A key 26.5 mm wide sits on one rubber dome at its centre. Struck at one end, it would tilt and miss its contact. Give it a link that brings both ends down together.

Origin: the key's centre on the circuit board's face, x along the key, y to the back. The cap has two snap-in clips for a 1.2 mm round bar, at x = ±7.75 and each 2.5 wide, on a line at y = 4.5 and z = 7.6 with the key up. The key travels 2.5 down. At x = ±14.25 the frame has forks 1.6 thick; each leaves a slot on the board from y = −7.4 to −4.4, 1.3 high and open along x. The link may slide and turn there, but not lift.

Dry indoor use, no grease. Two such keys are in each console: 6,000 links a year.

A bent wire does it: the bar turns in the clips, and an arm at each end reaches to the board. If one end of the key goes down, the bar twists and takes the other along. I use 1.2 mm stainless 304 wire, which fits clips and slots and needs no coating to wear off. It has four bends of 1.8 radius, all in one plane.

The arms are 12 long. With the key up, their ends lie at y = −5.25; with it 2.5 down, at −6.6. With the wire's own radius they stay inside the slot at both ends of the travel, by about 0.2.

The arms stand at x = ±11.05, so that the straight part of the bar, to ±9.25, just covers the clips. The feet turn outward and end at ±15.25, through the forks with 0.2 to spare.

The model, in CadQuery:

```python
"""Short stabiliser, drawn flat: the origin is the middle of the bar's axis, and the arms run to -y.

In place, with the key up, this origin lies at y = 4.5 and z = 7.6 from the key's centre on the board, and the arms slope 35.7 degrees down to the board.
"""

import cadquery as cq

PITCH = 19
CRANK_D, CRANK_R, CRANK_ARM, CRANK_END, CRANK_INSET = 1.2, 1.8, 12, 4.2, 3.2  # stabiliser wires of the long keys
CAPS = {"Enter key": (1.5 * PITCH, PITCH)}


def crank_x(name):
    """Where the arms of a long key's wire stand."""
    return CAPS[name][0] / 2 - CRANK_INSET


def make_stabiliser(name):
    """Its bar lies along x in the cap's clips, and twists to bring both ends of the key down together."""
    x = crank_x(name)
    path = (
        cq.Workplane("XY")
        .moveTo(-x - CRANK_END, -CRANK_ARM)
        .lineTo(-x - CRANK_R, -CRANK_ARM)
        .tangentArcPoint((CRANK_R, CRANK_R))
        .lineTo(-x, -CRANK_R)
        .tangentArcPoint((CRANK_R, CRANK_R))
        .lineTo(x - CRANK_R, 0)
        .tangentArcPoint((CRANK_R, -CRANK_R))
        .lineTo(x, -CRANK_ARM + CRANK_R)
        .tangentArcPoint((CRANK_R, -CRANK_R))
        .lineTo(x + CRANK_END, -CRANK_ARM)
        .wire()
    )
    return (
        cq.Workplane("YZ", origin=(-x - CRANK_END, -CRANK_ARM, 0))
        .circle(CRANK_D / 2)
        .sweep(path)
    )


result = make_stabiliser("Enter key")
```
